- An overhead hoist lifts a loaded wafer box by this piece: 150 N up.
- Datum: box axis, y rearward, z up.
- Hoist side (SEMI E47.1): 142 square, top z 337, gripped under z 328.5; centring cone 42 across at the top. V notches 5.5 deep at (71, 0), (71, -30), (0, 71), (-50, 71), (-71, 0), (0, -71), (-30, -71), (50, -71).
- Roof: z 307.3 at y -44, falling 1 degree rearward.
- Two roof rails start at x ±43.1, y -45, run 70 rearward and converge 5 degrees each. L section: stem 3.5, toe 4 outward, 3 above the roof, tapering 0.6 degrees.
- It slides on from the rear to stops at y -44.
- Two roof catches, x ±2.5 to ±6.5: front face y 48, seat z 311.4.
- -20 to 60 °C, washed; 60,000 a year.

A solid block this size would sink and weigh too much, so the flange is a 4 mm deck with a raised rim, over a skirt of 3.5 mm wall and 2.6 mm ribs. Polycarbonate is tough enough for knocks from the hoist. With 75 N at the edge of one side, 23.5 mm from the skirt, a 100 mm width of deck sees about 7 MPa.

The hub holds a 45 degree cone, narrowing from 42 to 30 mm, which centres the hoist.

Two legs follow the converging rails, so sliding forward closes the fit. Toes reach under the rails in three lengths a side, 52 mm in all. They are broken up so that steel can reach them between the ribs, and the tool needs no slides.

Two sloping struts, 7 mm wide and 2.2 mm thick, drop in front of the roof catches. A rearward pull pushes them further down onto their seats instead of lifting them out.

The part in CadQuery (millimetres):

```python
"""Robotic flange."""

from math import atan2, cos, degrees, radians, sin, tan
import cadquery as cq

FACE = -166
PLAY, SNUG, DRAFT, FINE_DRAFT = 0.2, 0.04, 1, 0.6
WALL = 3.5
WELL_DEPTH = 21
NECK = FACE + WELL_DEPTH + WALL  # where the body leaves the frame
ROOF_Z = 309  # outside, at the neck
RAIL_L = 70
RAIL_T = 3.5
RAIL_TOE = 4
RAIL_GAP = 3
ROOF_RAIL_X = 43.1
FLANGE, FLANGE_TOP, FLANGE_EDGE, FLANGE_T, FLANGE_CORNER, NOTCH = 142, 337, 8.5, 4, 11, 5.5
NOTCHES = {0: (0, -30), 90: (0, 50), 180: (0,), 270: (0, -30, 50)}  # bearing of a side: places along it
SKIRT_X, SKIRT_Y, SKIRT_ANGLE, SKIRT_R, SKIRT_Z = 47.5, 55, 5, 12, 314.5
HUB_R, CONE_R, BORE_R, GRID, WEB_T = 23.5, 21, 15, 11, 2.6
STACKING = [(30, 59, 74), (150, 59, 74), (270, 56, 61)]  # grooves in the deck: bearing, from, to
STOP_Y = -44
TOES = [(5, 31), (38, 53), (59, RAIL_L)]  # along the rail, between the ribs
STRUT_X, STRUT_T, STRUT_Z, FLANGE_CATCH = (1, 8), 2.2, SKIRT_Z - 2.9, 48  # two struts lock it on the rails


def slope(angle):
    return tan(radians(angle))


def roof(y):
    return ROOF_Z - (y - NECK) * slope(DRAFT)


def both_sides(half):
    return [*half, *((-x, y) for x, y in reversed(half))]


lean = SKIRT_Y * slope(SKIRT_ANGLE)
corners = both_sides([(SKIRT_X + lean, -SKIRT_Y), (SKIRT_X - lean, SKIRT_Y)])


def skirt(z, inset=0):
    """The plan of the flange's well, wider toward the door."""
    return (
        cq.Workplane("XY", origin=(0, 0, z))
        .polyline(corners)
        .close()
        .offset2D(-SKIRT_R)
        .offset2D(SKIRT_R - inset)
    )


under, top = FLANGE_TOP - FLANGE_EDGE, FLANGE_TOP - 2
deck, foot = under + FLANGE_T, SKIRT_Z - roof(STOP_Y)

# plan of the flange, anticlockwise, side by side
plan = []
for side, places in NOTCHES.items():
    edge = [(FLANGE / 2, FLANGE_CORNER - FLANGE / 2)]
    for at in sorted(places):
        edge += [(FLANGE / 2, at - NOTCH), (FLANGE / 2 - NOTCH, at), (FLANGE / 2, at + NOTCH)]
    edge.append((FLANGE / 2, FLANGE / 2 - FLANGE_CORNER))
    c, s = cos(radians(side)), sin(radians(side))
    plan += [(x * c - y * s, x * s + y * c) for x, y in edge]

flange = cq.Workplane("XY", origin=(0, 0, under)).polyline(plan).close().extrude(FLANGE_EDGE, taper=DRAFT)

# a bevelled rim stands round the deck
rim = [
    cq.Workplane("XY", origin=(0, 0, z)).polyline(plan).close().offset2D(-inset).val()
    for z, inset in ((deck, 3.8), (FLANGE_TOP, 1.5))
]
flange = flange.cut(cq.Workplane(obj=cq.Solid.makeLoft(rim, True)))

for bearing, start, end in STACKING:
    groove = (
        cq.Workplane("YZ", origin=(start, 0, 0))
        .polyline(both_sides([(2, deck - 2.2), (4.8, deck - 1), (5, deck)]))
        .close()
        .extrude(end - start)
        .rotate((0, 0, 0), (0, 0, 1), bearing)
    )
    flange = flange.cut(groove)

flange = flange.union(skirt(top).extrude(SKIRT_Z - top, taper=DRAFT))
flange = flange.cut(skirt(top, WALL).extrude(SKIRT_Z - top, taper=DRAFT))

# ribs between skirt and hub
rib_h = deck - 1 - SKIRT_Z
ribs = (
    cq.Workplane("XY", origin=(0, 0, SKIRT_Z))
    .pushPoints([(-GRID, 0), (GRID, 0)])
    .rect(WEB_T, FLANGE)
    .extrude(rib_h, taper=DRAFT)
    .pushPoints([(0, -GRID), (0, GRID)])
    .rect(FLANGE, WEB_T)
    .extrude(rib_h, taper=DRAFT)
)
for x, y in corners:
    diagonal = (
        cq.Workplane("XY", origin=(0, 0, SKIRT_Z))
        .rect(FLANGE, WEB_T, centered=(False, True))
        .extrude(rib_h, taper=DRAFT)
        .rotate((0, 0, 0), (0, 0, 1), degrees(atan2(y, x)))
    )
    ribs = ribs.union(diagonal)
ribs = ribs.intersect(skirt(SKIRT_Z, 2).extrude(rib_h))
ribs = ribs.cut(cq.Workplane("XY", origin=(0, 0, SKIRT_Z)).circle(HUB_R - 1).extrude(rib_h))
flange = flange.union(ribs)

# hub, with the cone that centres the hoist
hub = (
    cq.Workplane("XZ")
    .polyline([
        (HUB_R + 0.4, SKIRT_Z),
        (HUB_R, top + 1),
        (CONE_R, top + 1),
        (BORE_R, top - 5),
        (BORE_R, top - 8),
        (BORE_R + 1.5, top - 8),
        (CONE_R - 0.4, top - 4),
        (CONE_R, SKIRT_Z),
    ])
    .close()
    .revolve(360, (0, 0, 0), (0, 1, 0))
)
flange = flange.union(hub)

# feet whose toes reach under the roof's rails
turn = radians(SKIRT_ANGLE)
roof_rail = cq.Plane(
    origin=(ROOF_RAIL_X, STOP_Y - 1, roof(STOP_Y)),
    xDir=(-cos(turn), -sin(turn), 0),
    normal=(-sin(turn), cos(turn), 0),  # toward the back of the box
)
leg = (
    cq.Workplane(roof_rail)
    .workplane(offset=1)
    .polyline([
        (-RAIL_TOE - 3.2, foot),
        (-RAIL_TOE - 3, -3),
        (-RAIL_TOE - 0.45, -3),
        (-RAIL_TOE - 0.25, foot),
    ])
    .close()
    .extrude(RAIL_L - 1)
)
for a, b in TOES:
    toe = (
        cq.Workplane(roof_rail)
        .workplane(offset=a)
        .moveTo(-RAIL_TOE - 1, -3)
        .rect(RAIL_TOE + 1 - PLAY, RAIL_GAP + 4, centered=False)
        .extrude(b - a)
    )
    leg = leg.union(toe)

# the channel that takes the tapered L rail
channel = (
    cq.Workplane(roof_rail)
    .polyline([
        (-PLAY, -2.4),
        (RAIL_T + PLAY, -2.4),
        (RAIL_T + PLAY, RAIL_GAP + RAIL_T + PLAY),
        (-RAIL_TOE - PLAY, RAIL_GAP + RAIL_T + PLAY),
        (-RAIL_TOE - PLAY, RAIL_GAP - PLAY),
        (-PLAY, RAIL_GAP - PLAY),
    ])
    .close()
    .extrude(RAIL_L + PLAY, taper=FINE_DRAFT)
)
# all that lies below the roof
below = (
    cq.Workplane("YZ")
    .polyline([(-200, 0), (200, 0), (200, roof(200) + SNUG), (-200, roof(-200) + SNUG)])
    .close()
    .extrude(250, both=True)
)
leg = leg.cut(channel).cut(below)
flange = flange.union(leg).union(leg.mirror("YZ"))

# two struts drop in front of the roof's catches; a pull presses them further down, onto their seats
root, y = HUB_R - 2, FLANGE_CATCH - SNUG
strut = (
    cq.Workplane("YZ", origin=(STRUT_X[0], 0, 0))
    .polyline([
        (root, SKIRT_Z),
        (root + 3, SKIRT_Z),
        (y - 1, STRUT_Z),
        (y, STRUT_Z),
        (y, SKIRT_Z),
        (y - 6, SKIRT_Z),
        (root + 3, SKIRT_Z + STRUT_T),
        (root, SKIRT_Z + STRUT_T),
    ])
    .close()
    .extrude(STRUT_X[1] - STRUT_X[0])
)
flange = flange.union(strut).union(strut.mirror("YZ"))

result = flange
```
